On a benchtop glue dispenser, a post stands under the nozzle's gluing place and catches drips and the shot of glue purged before work starts, at least 3 ml between cleanings. It stands on a 12.7 mm base plate, held from below by two M6 x 25 screws 20 mm apart, in line with the nozzle's traverse. Measured from the plate's top, the nozzle comes down to a height of 122 mm here, and the work holders pass over with their undersides at 109.8 mm. It carries no load but its own weight and an occasional knock, indoors. We need 40 a year.

The post must bring a small cup close under the nozzle without touching the holders at 109.8 mm. I make it 106.3 mm high, which leaves 3.5 mm under the holders and 16 mm under the lowest nozzle.

A length of 38.1 mm square 6061 bar needs only sawing, two threads and a milled cup to become the post, and its foot is wide enough for both screws. Their M6 threads are 14 mm deep; a 25 mm screw reaches 12.3 mm into them.

The cup is milled into the top: 28 x 20 mm and 8 mm deep, about 4.3 ml. Its long side follows the nozzle's traverse, so the purge point needs no exact setting. Corners of 5 mm radius suit the cutter and are easy to wipe out. The cup lies 2 mm off centre, with a 3 mm wall at its thinner end, which faces the holders' drive. The nozzle's gluing run is 24 mm long and, at its present setting, ends 6 mm past the cup at that end, where drips miss it. Moving the cup can't cure this, because the run also ends 3 mm past the post's own side. I therefore ask the designer of the machine's motions to set the gluing place 8 mm toward the thicker end, work and nozzle together; both slides have the travel for it. The run then lies over the cup with 2 mm to spare at each end. The outside is painted.

The model, in OpenSCAD:

```openscad
// Support post.

$fn = 96;

POINT = 0.3;  // length of a drill's point, in diameters

FOOT_H = 10;
PLATE_T = 12.7;
PLATE_TOP = FOOT_H + PLATE_T;
REST_W = 38.1;
REST_TOP = 129;
REST_POCKET_W = 20;
REST_POCKET_L = 28;
REST_POCKET_DEPTH = 8;
REST_POCKET_R = 5;
REST_POCKET_WALL = 3;
REST_SCREWS = [[-10, 0], [10, 0]];

// M6, ISO 261, coarse
SCREW_D = 6;
SCREW_PITCH = 1;
SCREW_CORE = 5;
SCREW_DEPTH = 14;

eps = 0.01;

// A blind tapped hole that starts at z = 0 and runs up.
module tapped(size, core, depth, pitch) {
    floor_z = depth + 2 * pitch;
    rotate_extrude()
        polygon([
            [0, -eps],
            [size / 2, -eps],
            [size / 2, depth],
            [core / 2, depth],
            [core / 2, floor_z],
            [0, floor_z + POINT * core]
        ]);
}

module pocket(depth) {
    linear_extrude(depth)
        offset(r = REST_POCKET_R)
            offset(delta = -REST_POCKET_R)
                translate([REST_W / 2 - REST_POCKET_L - REST_POCKET_WALL, -REST_POCKET_W / 2])
                    square([REST_POCKET_L, REST_POCKET_W]);
}

// Stands under the glue station; its pocket catches drips and the purge shot.
module support_post() {
    height = REST_TOP - PLATE_TOP;
    difference() {
        translate([-REST_W / 2, -REST_W / 2, 0])
            cube([REST_W, REST_W, height]);
        translate([0, 0, height - REST_POCKET_DEPTH])
            pocket(REST_POCKET_DEPTH + eps);
        for (p = REST_SCREWS)
            translate(p)
                tapped(SCREW_D, SCREW_CORE, SCREW_DEPTH, SCREW_PITCH);
    }
}

support_post();
```
